- Shields the sloping rear face of a knee damper's aluminium block, which lies open at the calf, from knocks. It should also help the block to shed heat.
- Datum: the slope's lower edge, on its centre line.
- Slope: flat, 47.8 mm long, 32 mm wide at its lower edge, 44 mm from 15 to 22 mm up, then narrowing to 34 mm at the top.
- One M4 thread, 8.5 mm deep, square to the slope, 16.5 mm up.
- A filler screw with a 5.7 mm head sits 3.2 mm up. It must stay reachable with the cover on.
- With the knee fully bent, the back of the thigh socket comes down to about 4.7 mm from the slope, 42 mm up.
- Oil in the block gets warm on long descents, up to about 70 °C.
- No load but knocks. Rain and dust.
- 1,500 a year.

Heat has to pass through the cover, so it is aluminium and lies flat on the block. It is milled from flat bar. On a long descent it gets nearly as hot as the oil, and bare metal at 70 °C burns skin in about a second. A plastic cover would be slower to burn, but the block lies bare around it and is just as hot, so a warning is needed either way. The cover therefore carries the hot-surface sign, ISO 7010 W017, laser-marked 8 mm wide on the plain metal beside the screw. The writer of the leg's instructions is asked to warn against touching cover or block before they have cooled.

The plate measures 33 × 36 mm with 6 mm corners. It starts 6.5 mm up the slope, just above the filler screw's head, and stays inside the narrowing edges at the top. A thickness of 2.7 mm takes the head of a countersunk M4 screw, and leaves about 2 mm to the thigh socket at full bend.

Nine grooves, 1.5 mm wide and 1 mm deep at 3 mm pitch, run up the slope. Their walls add about 350 mm² to a face of 1,160 mm², some 30% more surface, and 1.7 mm of metal remains beneath. The gain in cooling is far smaller: the film of air that clings to the face is 1 to 4 mm thick, and bridges grooves this narrow. The three in the middle start higher, to stay clear of the countersink. All nine are cut by one small end mill in the same set-up as the screw hole.

CAD program (FreeCAD, mm):

```python
"""Ribbed cover. The origin is the middle of its underside, 24.5 mm up the slope from the lower edge; y points up the slope, z outward."""

import FreeCAD as App
import Part
from FreeCAD import Vector

SUNK_HEAD = 2.24  # ISO 10642
DOWN = Vector(0, 0, -1)

RIBBED_W, RIBBED_L, RIBBED_T, RIBBED_CORNER, RIBBED_SCREW_Y = 33, 36, 2.7, 6, -8
RIB_PITCH, RIB_GROOVE, RIB_DEPTH = 3, 1.5, 1
RIB_GROOVES = [(k * RIB_PITCH, -1 if abs(k) < 2 else -6, 13) for k in range(-4, 5)]  # x, from, to


def rounded_box(w, length, height, r):
    box = Part.makeBox(w, length, height, Vector(-w / 2, -length / 2, 0))
    return box.makeFillet(r, [e for e in box.Edges if e.BoundBox.ZLength > height / 2])


def groove(x, y0, y1):
    """A round-ended groove in the top face; y0 and y1 are the centres of its ends."""
    r, z = RIB_GROOVE / 2, RIBBED_T - RIB_DEPTH
    a, b = Vector(x + r, y0, z), Vector(x + r, y1, z)
    c, d = Vector(x - r, y1, z), Vector(x - r, y0, z)
    wire = Part.Wire([
        Part.LineSegment(a, b).toShape(),
        Part.Arc(b, Vector(x, y1 + r, z), c).toShape(),
        Part.LineSegment(c, d).toShape(),
        Part.Arc(d, Vector(x, y0 - r, z), a).toShape(),
    ])
    return Part.Face(wire).extrude(Vector(0, 0, RIB_DEPTH))


# The hot-surface sign, 8 mm wide, is laser-marked on the top face round (10, -12), clear of countersink and grooves
cover = rounded_box(RIBBED_W, RIBBED_L, RIBBED_T, RIBBED_CORNER)
for x, y0, y1 in RIB_GROOVES:
    cover = cover.cut(groove(x, y0, y1))

screw = Vector(0, RIBBED_SCREW_Y, RIBBED_T)
sink_d = 4 * SUNK_HEAD + 0.2
cover = cover.cut(Part.makeCylinder(4.5 / 2, RIBBED_T + 0.5, screw, DOWN))
cover = cover.cut(Part.makeCone(sink_d / 2, 0, sink_d / 2, screw, DOWN))

result = cover
Part.show(result)
```
